Tool arbors with a Morse 3 shank are drawn up into a mill-drill's hollow spindle by a long bar from above, worked with a 17 mm spanner. Measured down from the bush on which its head bears, the bar passes a 12.2 mm hole and a 17 mm bore, and meets the arbor's end at 107.5 mm, where an M12 thread runs 24 mm deep; upward, the spindle's cap leaves 22.5 mm. A hand pull, taken as 20 N·m, tightens it to about 20/(0.2 × 0.012) = 8.3 kN, it spins with the spindle at 2,500 rpm and is undone at every change of arbor, and 3,000 are needed a year.

In substance this is a long M12 bolt that will be tightened many hundreds of times, so I make it as bolts are made: headed cold from bolt steel and hardened to 28 HRC. The pull puts 8,300 N on the thread's 84 mm², or 99 MPa, which is modest for that steel. The hardness is there for the wear on thread and hexagon.

The corner under the head has a radius of 0.6 mm, which a headed M12 bolt needs there. The bush's hole leaves only 0.1 mm round the shank, so with a sharp upper edge it would catch that radius and the head would not sit flat. I therefore ask the bush's designer to chamfer that edge by 0.8 mm: this opens the hole to 13.8 mm, and the radius ends at 13.2 mm.

Under the head it is 125 mm long. It therefore enters the arbor by 125 − 107.5 = 17.5 mm, about one and a half diameters, and stops 6.5 mm short of the thread's end, so it cannot bottom before the taper is tight.

The last 30 mm are threaded. The rest stays plain and runs in the bush. The end has a 1.2 mm chamfer to find a hole that the user cannot see.

The hexagon is 17 mm over flats and 12 mm high, a deep grip for the spanner, with 10.5 mm left under the cap. The finish is black oxide.

CAD program (build123d, mm):

```python
"""Drawbar. M12; z = 0 is the underside of its head."""

from math import cos, radians, sin, sqrt
from build123d import *

UP = (0, 0, 1)
DRAWBAR_D = 12
DRAWBAR_HEX = 17
DRAWBAR_HEAD = 12
DRAWBAR_L = 125
DRAWBAR_R = 0.6  # under the head, for cold heading; a 0.8 chamfer on the bush's hole clears it


def polar(radius, angle):
    return radius * cos(radians(angle)), radius * sin(radians(angle))


def outline(points, plane=Plane.XY):
    """A polygon; a third number at a corner is its radius."""
    with BuildSketch(plane) as sketch:
        with BuildLine():
            Polyline([p[:2] for p in points], close=True)
        make_face()
        for u, v, *radius in points:
            if radius and radius[0]:
                fillet(sketch.vertices().sort_by_distance((u, v, 0))[0], radius[0])
    return sketch.sketch


def hexagon(across_flats):
    return [polar(across_flats / sqrt(3), 60 * k) for k in range(6)]


def prism(shape, plane, length, mode, draft, radius):
    """Extrudes a sketch or an outline. With draft it narrows toward its far end, whose edge has this radius."""
    with BuildPart() as form:
        extrude(outline(shape) if isinstance(shape, list) else shape, abs(length), dir=UP, taper=draft)
        if radius:
            fillet(rim(form, -1), radius)
        if length < 0:
            mirror(about=Plane.XY, mode=Mode.REPLACE)
    add(plane * form.part, mode=mode)


def along_z(shape, z0, z1, mode=Mode.ADD, draft=0, radius=0):
    """Extrudes an outline of (x, y)."""
    prism(shape, Plane.XY.offset(z0), z1 - z0, mode, draft, radius)


def turn(points, mode=Mode.ADD):
    """Revolves an outline of (radius, z)."""
    revolve(outline(points, Plane.XZ), Axis.Z, mode=mode)


def rim(part, end):
    """The outer edges of the highest (-1) or lowest (0) flat face."""
    return part.faces().filter_by(Plane.XY).sort_by(Axis.Z)[end].outer_wire().edges()


def shank(d, length):
    return [(d / 2, 0.1 * d - length), (0.4 * d, -length), (0, -length)]


with BuildPart() as drawbar:
    turn([(0, 0), (DRAWBAR_D / 2, 0), *shank(DRAWBAR_D, DRAWBAR_L)])
    along_z(hexagon(DRAWBAR_HEX), 0, DRAWBAR_HEAD)
    # the highest circle is the corner between shank and head
    fillet(drawbar.edges().filter_by(GeomType.CIRCLE).sort_by(Axis.Z)[-1], DRAWBAR_R)

result = drawbar.part
```
